A boat's thin ASA hull and deck meet at a joint that must stay watertight yet come apart, and this part forms the forward half of the rim on either shell, so 40 are needed a year. Measured from the bow, the shells' outer edge starts at x 30 and follows arcs of 65, 610, 1600 and 12170 mm radius, with its heading falling from 90° to 54°, 21° and 6.2°, and then on to x 1780, where an aft half butts on; the formed edges are about 4 mm thick and may lie 2.5 mm off. The two rims face each other across a foam seal that is squeezed from 8 to 5 mm, and on each side they take an M6 U-bolt with 38 mm centres at x 1209, y ±405, all in salt water and sun.

The shells are ASA, so I rout the rim from ASA plate: it bonds with the same adhesive and moves equally with heat. Ending at x 1780 keeps the blank to about 1780 × 890 mm.

The plate is 10 mm thick and 46 mm wide. A rebate 6.15 mm deep receives the shell's edge. Its wall stands 2.5 mm outside the nominal skin, which takes the formed edge's scatter, and adhesive fills the rest. The opposite face stays flat for the seal.

Eighteen 5.5 mm holes for M5 bolts lie 14 mm inside the outer edge. With the U-bolts between them, no gap exceeds about 240 mm, so the foam stays squeezed. The holes are symmetrical about the centreline, so the same piece, turned over, fits the other shell. The exposed outer edge has a 4 mm radius.

CAD program (FreeCAD, mm):

```python
"""Fore flange."""

import math
import FreeCAD as App
import Part
from FreeCAD import Vector

PLAN = [(95, 54), (640, 21), (1630, 6.2), (12200, 0)]  # the flange's edge from the stem aft: radius, heading at its end
FLANGE_OUT, FLANGE_WIDE, FLANGE_T = 30, 46, 10
FLANGE_REBATE = 6.15
FLANGE_ROUND = 4
REBATE_PLAY = 2.5  # takes the formed shells' scatter; methacrylate adhesive fills the rebate and is coved 10 up inside the shell
FLANGE_JOINT = 1780  # x at which the fore and aft flanges butt
BOLT_INSET = 14
FLANGE_BOLT_RUNS = (55, 190, 390, 620, 860, 1100, 1480, 1700, 1900)  # along the edge from the stem
EYE_RUNS, EYE_SPAN = (1345,), 38
CLEAR = {5: 5.5, 6: 6.6}


def outward(heading):
    a = math.radians(heading)
    return Vector(-math.sin(a), math.cos(a), 0)


def to_port(p):
    return Vector(p.x, -p.y, p.z)


def plan_at(run, inset=0):
    """The point that lies inset from the starboard edge, run along it from the stem (port if negative), and the way outward."""
    left, point, heading = abs(run), Vector(), 90
    for radius, end in PLAN:
        turn = min(math.degrees(left / radius), heading - end)
        point = point + (outward(heading - turn) - outward(heading)) * radius
        left, heading = left - math.radians(turn) * radius, heading - turn
    way = outward(heading)
    point = point - way * inset
    return (point, way) if run >= 0 else (to_port(point), to_port(way))


PLAN_RUNS = [0]
for (radius, end), (_, start) in zip(PLAN, [(0, 90), *PLAN]):
    PLAN_RUNS.append(PLAN_RUNS[-1] + radius * math.radians(start - end))


def plan(inset, z=0):
    """The boat's outline as far as its widest point, inset from the flange's edge."""
    at = lambda run: plan_at(run, inset)[0] + Vector(0, 0, z)
    runs = [-run for run in reversed(PLAN_RUNS[1:])] + PLAN_RUNS[1:]
    edges = [Part.Arc(at(a), at((a + b) / 2), at(b)).toShape() for a, b in zip(runs, runs[1:])]
    edges.append(Part.LineSegment(at(runs[-1]), at(runs[0])).toShape())
    return Part.Face(Part.Wire(edges))


def legs(run, span):
    point, way = plan_at(run, BOLT_INSET)
    along = Vector(way.y, -way.x, 0)
    return [point + along * (side * span / 2) for side in (-1, 1)]


FLANGE_BOLTS = [plan_at(side * run, BOLT_INSET)[0] for run in FLANGE_BOLT_RUNS for side in (-1, 1)]
SIDE_EYES = [p for run in EYE_RUNS for side in (-1, 1) for p in legs(side * run, EYE_SPAN)]

rim = plan(0).extrude(Vector(0, 0, FLANGE_T))
top_edges = [e for e in rim.Edges if e.CenterOfMass.z > FLANGE_T - 0.01 and isinstance(e.Curve, Part.Circle)]
rim = rim.makeFillet(FLANGE_ROUND, top_edges)
rim = rim.cut(plan(FLANGE_OUT - REBATE_PLAY, FLANGE_T - FLANGE_REBATE).extrude(Vector(0, 0, FLANGE_REBATE)))
rim = rim.cut(plan(FLANGE_WIDE).extrude(Vector(0, 0, FLANGE_T)))
rim = rim.cut(Part.makeBox(500, 1000, FLANGE_T + 2, Vector(FLANGE_JOINT, -500, -1)))

holes = [Part.makeCylinder(CLEAR[5] / 2, FLANGE_T, p) for p in FLANGE_BOLTS]
holes += [Part.makeCylinder(CLEAR[6] / 2, FLANGE_T, p) for p in SIDE_EYES]
rim = rim.cut(holes)

result = rim
Part.show(result)
```
